- This post stands on a palletizing arm's turret. It carries one trunnion of a spring balancer and the fixed pin of a levelling rod.
- Datum: centre of the screw pattern on the turret's level seat; x rearward, y up, z toward the rod.
- Seat: 230 × 160 mm (x by z), centred at x = 10, z = 1. Four M16 threads at x = ±75, z = ±54; two 12 mm dowels at x = 35, z = ±54.
- Trunnion axis: x = 215, y = 230, along z. Its bearing, 80 mm outside and 19.75 mm wide, and a 72 mm seal go in from the side away from the barrel; the cap's face is at z = −29.
- Rod pin: x = 118, y = 503.5, on a face at z = 231. It has a 40 mm spigot, 18 mm deep, and an M16 bolt reaching 44 mm below the face. The rod pulls 40 mm beyond the face.
- The barrel, 140 mm in radius, begins at z = 41 and tilts from 10° below to 17° above level.
- Loads: 14 kN at the trunnion, 5.3 kN at the pin.
- 400 a year; no permanent moulds.

Two axes at different depths, a foot and a broad web suit a sand casting. Ductile iron is stiff, and its weight does little harm so near the waist.

- **Web:** 51 mm thick, ending at z = 26. That leaves 15 mm to the barrel.
- **Pin boss:** it must reach out above the barrel to z = 231, so it is a long cone that tapers by 3° a side. The rod bends its root with 5.3 kN × 245 mm = 1.3 kN·m, which gives about 5 MPa. Stiffness sets its size.
- **Core:** a tapering hollow, 76 mm wide at its mouth, saves about 6 kg and avoids a thick lump that would shrink. A solid 46 mm end remains for spigot and bolt.
- **Trunnion eye:** bored from the outer side, with four M6 threads for its cap.
- **Foot:** 36 mm thick, with milled ledges for the screw heads. Two reamed holes fix the post's position.

Six 8 mm holes in the web hold the casting down for milling.

The model, in build123d:

```python
"""Rod post. The brief's datum lies at x = 215, y = 490, z = 64 here; the axes point the same way."""

import math
from collections import defaultdict, namedtuple
from build123d import *

Holes = namedtuple("Holes", "face spots d depth kind sink pitch lead", defaults=("through", None, None, 0))  # sink: (diameter, height) of a spot face; lead: a chamfer at the mouth
Seat = namedtuple("Seat", "face d depth rough mouth", defaults=(0,))  # a bored recess, opened from the diameter rough; its lead-in lies mouth deep
Pad = namedtuple("Pad", "face d rough", defaults=(0,))  # a round machined face
Land = namedtuple("Land", "face length width")  # an oblong machined face
Bevel = namedtuple("Bevel", "face circles height draft", defaults=(0, None))  # the broken edge round a face; its outline runs round circles (x, y, radius), less the draft of a cast boss of that height
Bearing = namedtuple("Bearing", "name bore od width inner_width outer_width outer_grams inner_grams")
Seal = namedtuple("Seal", "shaft od width grams")
Pivot = namedtuple("Pivot", "bearing seal shoulder back end cap_d cap_t cap_circle bolt bolt_length washer_t apart", defaults=(0,))  # apart: between the cups of a pair that stands back to back


def polar(radius, angle, centre=(0, 0)):
    return (centre[0] + radius * math.cos(math.radians(angle)), centre[1] + radius * math.sin(math.radians(angle)))


def ring(diameter, count, start=None, centre=(0, 0)):
    """Spots on a bolt circle; they straddle the x axis unless start says otherwise."""
    return [polar(diameter / 2, (180 / count if start is None else start) + 360 * k / count, centre) for k in range(count)]


def corners(along, across, centre=(0, 0)):
    return [(centre[0] + i * along / 2, centre[1] + j * across / 2) for i, j in ((1, 1), (-1, 1), (-1, -1), (1, -1))]


def round_bevel(face, radius, height=0, draft=None):
    return Bevel(face, [(0, 0, radius)], height, draft)


def upper(z, centre=(0, 0)):
    return Plane((*centre, z), x_dir=(1, 0, 0), z_dir=(0, 0, 1))


def under(z, centre=(0, 0)):
    return Plane((*centre, z), x_dir=(1, 0, 0), z_dir=(0, 0, -1))


PITCH = {3: 0.5, 4: 0.7, 5: 0.8, 6: 1, 8: 1.25, 10: 1.5, 12: 1.75, 16: 2, 20: 2.5, 24: 3}
CLEAR = {3: 3.4, 4: 4.5, 5: 5.5, 6: 6.6, 8: 9, 10: 11, 12: 13.5, 16: 17.5, 20: 22}
DOWEL_SLIP = 12.03
DRILL_POINT, JIG_DRILL_POINT = 140, 118
LEAD_IN = 0.8
EDGE_BREAK, EDGE_PAST = 1, 1  # the chamfer on cut edges that a hand meets, and how far it runs on where a cast or flame-cut outline strays
DRAFT = 1.5
STOCK = 4
ROOT_R = 6
SHOULDER = (-270, 750)
REAR_CRANK = polar(650, 22)  # from the arm's shoulder to the rod pin
ROD_PIVOT = Pivot(Bearing("30208", 40, 80, 19.75, 18, 16, 139, 281), Seal(50, 72, 8, 37), 16, 62, 75, 112, 8, 98, 16, 110, 6)
PIN_SEAT, PIN_BOSS_T = 20, 46
SEAL_Z = 7
TRUNNION_SEAL_Z = 25
SEAL_SHOULDER = 3
CUP_BACK, CUP_FRONT = 5, 3.5  # how wide a shoulder may bear on each end of an outer ring
CAP_SCREW = 6
POST_Z = 490
POST_FOOT = (110, 340, -15, 145)  # x from, x to, side from, side to
POST_SCREWS, POST_DOWELS = corners(150, 108, (215, -64)), [(250, -10), (250, -118)]
FOOT_H = 36
POST_PIN = (SHOULDER[0] + REAR_CRANK[0], SHOULDER[1] + REAR_CRANK[1])
TRUNNION = (430, 720)
BALANCER_SIDE = 245
TRUNNION_OUT = 135
POST_RIM = [(160, 523, 24), (290, 523, 24), (*TRUNNION, 76), (*POST_PIN, 80)]
POST_MID, POST_NEAR, POST_FAR = 60, 90, 39
POST_TRUNNION_R = 65
POST_BOSS_R = 71
POST_BOSS_DRAFT = 3
POST_BORE = 76  # the cored hollow of its long boss
PLATE_OUTER = 295


def pin_mount(face, pivot, depth):
    """Seat and thread for a pivot pin."""
    return [Seat(face, pivot.bearing.bore, PIN_SEAT, 0), Holes(face.offset(-PIN_SEAT), [(0, 0)], pivot.bolt, depth - PIN_SEAT, "tapped through")]


def cup_ends(pivot):
    """Where the outer rings of a pivot's pair of bearings begin and end."""
    step = pivot.bearing.width - pivot.bearing.outer_width if pivot.apart else 0
    return pivot.shoulder + step, pivot.back - step


def cup_abutment(pivot):
    """The bore of what bears on the outer rings."""
    return pivot.bearing.od - 2 * (CUP_FRONT if pivot.apart else CUP_BACK)


def eye_bore(face, pivot, width, seal_z=SEAL_Z):
    """Bearing seat, seal seat with its shoulder, and cap screws of an eye, from the cap's side."""
    cored, mouth = pivot.seal.od - 12, pivot.end - seal_z - pivot.seal.width - 1
    seats = [(pivot.bearing.od, pivot.end - cup_ends(pivot)[0]), (cup_abutment(pivot), mouth)] if pivot.apart else [(pivot.bearing.od, mouth)]
    return [*(Seat(face, d, depth, cored) for d, depth in seats), Seat(face, pivot.seal.od, pivot.end - seal_z, cored, mouth), Seat(face, pivot.seal.od - 2 * SEAL_SHOULDER, width + 0.5, cored),
            Holes(face, ring(pivot.cap_circle, 4), CAP_SCREW, 14, "tapped")]


def tooling_holes(face, spots, depth):
    """Holes by which a casting is screwed down for machining."""
    return Holes(face, spots, 8, depth)


def foot_features(z, foot, screws, dowels, *ledges):
    """Sole, screw holes, dowel holes and ledges (side from, side to) of a piece that stands on the turret."""
    top = Plane((0, z + FOOT_H, 0), x_dir=(1, 0, 0), z_dir=(0, 1, 0))
    sole = Plane(((foot[0] + foot[1]) / 2, z, (foot[2] + foot[3]) / 2), x_dir=(1, 0, 0), z_dir=(0, -1, 0))
    return [Land(sole, foot[1] - foot[0] + 4, foot[3] - foot[2] + 4), Holes(top, screws, CLEAR[16], FOOT_H), Holes(top, dowels, DOWEL_SLIP, FOOT_H, "reamed through"),
            *(Land(top.shift_origin((sole.origin.X, z + FOOT_H, (far + near) / 2)), foot[1] - foot[0] + 4, near - far) for far, near in ledges)]


POST_FAR_FACE = under(BALANCER_SIDE - TRUNNION_OUT - ROD_PIVOT.end, TRUNNION)
POST_FEATURES = [
    Pad(upper(PLATE_OUTER, POST_PIN), 130), *pin_mount(upper(PLATE_OUTER, POST_PIN), ROD_PIVOT, PIN_BOSS_T),
    Pad(POST_FAR_FACE, 140, 60), *eye_bore(POST_FAR_FACE, ROD_PIVOT, 55, TRUNNION_SEAL_Z),
    *(POST_FOOT_FEATURES := foot_features(POST_Z, POST_FOOT, POST_SCREWS, POST_DOWELS, (POST_FOOT[2] - 1, POST_FAR - 1), (POST_NEAR + 1, POST_FOOT[3] + 1))),
    POST_TOOLING := tooling_holes(upper(POST_NEAR), [(190, 570), (320, 570), (220, 690), (310, 690), (255, 890), (415, 900)], POST_NEAR - POST_FAR),
    round_bevel(POST_FAR_FACE, POST_TRUNNION_R, POST_MID - POST_FAR_FACE.origin.Z), round_bevel(upper(PLATE_OUTER, POST_PIN), POST_BOSS_R, PLATE_OUTER - POST_MID, POST_BOSS_DRAFT),
]


def rim(circles, inset=0):
    """The outline that runs anticlockwise round circles (x, y, radius); a negative radius makes a hollow bend."""
    circles = [(Vector(x, y), r - inset) for x, y, r in circles]
    runs = []
    for (a, ra), (b, rb) in zip(circles, circles[1:] + circles[:1]):
        heading = math.atan2((b - a).Y, (b - a).X) + math.asin((ra - rb) / (b - a).length)
        outward = Vector(math.sin(heading), -math.cos(heading))
        runs.append((a + outward * ra, b + outward * rb))
    edges = []
    for (start, end), (following, _) in zip(runs, runs[1:] + runs[:1]):
        edges += [Edge.make_line(start, end), Edge.make_tangent_arc(end, end - start, following)]
    return Face(Wire(edges))


def disc(radius, centre=(0, 0)):
    return Face(Wire.make_circle(radius, upper(0, centre)))


def oblong(x0, x1, y0, y1, radius):
    return rim([(x, y, radius) for x, y in corners(x1 - x0 - 2 * radius, y1 - y0 - 2 * radius, ((x0 + x1) / 2, (y0 + y1) / 2))])


def drafted(outline, start, end, edge=0, draft=DRAFT):
    """A cast block that narrows from z = start to z = end, with its far edge rounded."""
    block = Solid.extrude_taper(Pos(0, 0, start) * (outline if (outline.normal_at().Z > 0) == (end > start) else -outline), (0, 0, end - start), draft)
    return block.fillet(edge, block.faces().sort_by(Axis.Z)[-1 if end > start else 0].edges()) if edge else block


def slab(outline, low, parting, high, edge=0):
    """A cast block that narrows both ways from its parting."""
    return [drafted(outline, parting, low, edge), drafted(outline, parting, high, edge)]


def creases(casting, block):
    """The sharp inside corners of a casting that run along a block of it."""
    normals = defaultdict(list)
    for face in casting.faces():
        for edge in face.edges():
            normals[edge].append(face.normal_at(edge @ 0.5))
    turns = {edge: pair[0] - pair[-1] for edge, pair in normals.items()}
    return [edge for edge, turn in turns.items() if turn.length > 0.2 and block.distance_to(edge @ 0.5) < 0.01 and casting.is_inside(edge @ 0.5 + turn.normalized() * 0.3)]


def blend_in(block, radius=ROOT_R):
    """Adds a block to the casting that is being built, and rounds the corners where they meet."""
    block = add(block)
    fillet(creases(solid(), block), radius)


def rod(d, start, end, centre=(0, 0), face=Plane.XY):
    return Solid.make_cylinder(d / 2, abs(end - start), Plane(face.location * Pos(*centre, min(start, end))))


def spun(points):
    """The solid swept about z by the outline through points (radius, z)."""
    return Solid.revolve(Face(Wire.make_polygon([(r, 0, z) for r, z in points])), 360, Axis.Z)


def drill_size(holes):
    """Diameter and full depth of the drilled hole."""
    if holes.kind.startswith("tapped"):
        pitch = holes.pitch or PITCH[holes.d]
        return round(holes.d - pitch + 0.01, 1), holes.depth + (1 if "through" in holes.kind else 3 * pitch)
    if holes.kind.startswith("reamed"):
        return round(holes.d) - (0.2 if holes.d < 13 else 0.5), holes.depth + (1 if "through" in holes.kind else 0.2 if "jig" in holes.kind else 2)
    return holes.d, holes.depth + 1


def bevel_foot(bevel):
    """The circles round which the foot of an edge's chamfer runs, just outside the metal."""
    return [(x, y, r - math.tan(math.radians(bevel.draft or DRAFT)) * bevel.height + EDGE_PAST) for x, y, r in bevel.circles]


def cutter(feature):
    """What one hole, seat, face or broken edge takes away, with z = 0 at its face."""
    if isinstance(feature, Bevel):
        circles, depth = bevel_foot(feature), EDGE_BREAK + EDGE_PAST
        foot = rim(circles) if len(circles) > 1 else disc(circles[0][2])
        return Solid.extrude(Pos(0, 0, -depth) * foot, (0, 0, depth + EDGE_PAST)) - drafted(foot, -depth, EDGE_PAST, draft=45)
    if isinstance(feature, Land):
        return Solid.make_box(feature.length, feature.width, STOCK + 2, upper(0, (-feature.length / 2, -feature.width / 2)))
    r = feature.d / 2
    if isinstance(feature, Pad):
        return rod(feature.d, 0, STOCK + 2)
    if isinstance(feature, Seat):
        return spun([(0, STOCK + 2), (r + LEAD_IN, STOCK + 2), (r + LEAD_IN, -feature.mouth), (r, -feature.mouth - LEAD_IN), (r, -feature.depth), (0, -feature.depth)])
    mouth = [(0, feature.sink[1]), (feature.sink[0] / 2, feature.sink[1]), (feature.sink[0] / 2, 0), (r, 0)] if feature.sink else [(0, 1), (r, 1)]
    if feature.lead:
        mouth = [(0, 1), (r + feature.lead, 1), (r + feature.lead, 0), (r, -feature.lead)]
    if "through" in feature.kind:
        return spun([*mouth, (r, -feature.depth - 1), (0, -feature.depth - 1)])
    (d, depth), tip = drill_size(feature), JIG_DRILL_POINT if "jig" in feature.kind else DRILL_POINT
    return spun([*mouth, (r, -feature.depth), (d / 2, -feature.depth), (d / 2, -depth), (0, -depth - d / 2 / math.tan(math.radians(tip / 2)))])


def spots_of(feature, lift=0):
    return [feature.face.location * Pos(u, v, lift) for u, v in getattr(feature, "spots", [(0, 0)])]


def machine(*features):
    """Cuts the features from the part that is being built."""
    for feature in features:
        add([place * cutter(feature) for place in spots_of(feature)], mode=Mode.SUBTRACT, clean=False)


def foot_block(z, foot, parting):
    return slab(oblong(foot[0], foot[1], z - STOCK, z + FOOT_H + STOCK, 8), foot[2], parting, foot[3], 4)


def post_form():
    with BuildPart() as post:
        add(slab(rim(POST_RIM), POST_FAR, POST_MID, POST_NEAR, 8))
        blend_in(foot_block(POST_Z, POST_FOOT, POST_MID))
        blend_in(drafted(disc(POST_TRUNNION_R, TRUNNION), POST_MID, POST_FAR_FACE.origin.Z - STOCK), 3)
        blend_in(drafted(disc(POST_BOSS_R, POST_PIN), POST_MID, PLATE_OUTER + STOCK, draft=POST_BOSS_DRAFT), 3)
    return post.part


def post_room():
    return drafted(disc(POST_BORE / 2, POST_PIN), POST_FAR, PLATE_OUTER - PIN_BOSS_T, 10)


form = post_form()
rooms = [post_room()]
features = POST_FEATURES

with BuildPart() as casting:
    add(form)
    for room in rooms:
        add(room, mode=Mode.SUBTRACT, clean=False)
    machine(*features)

result = casting.part
```
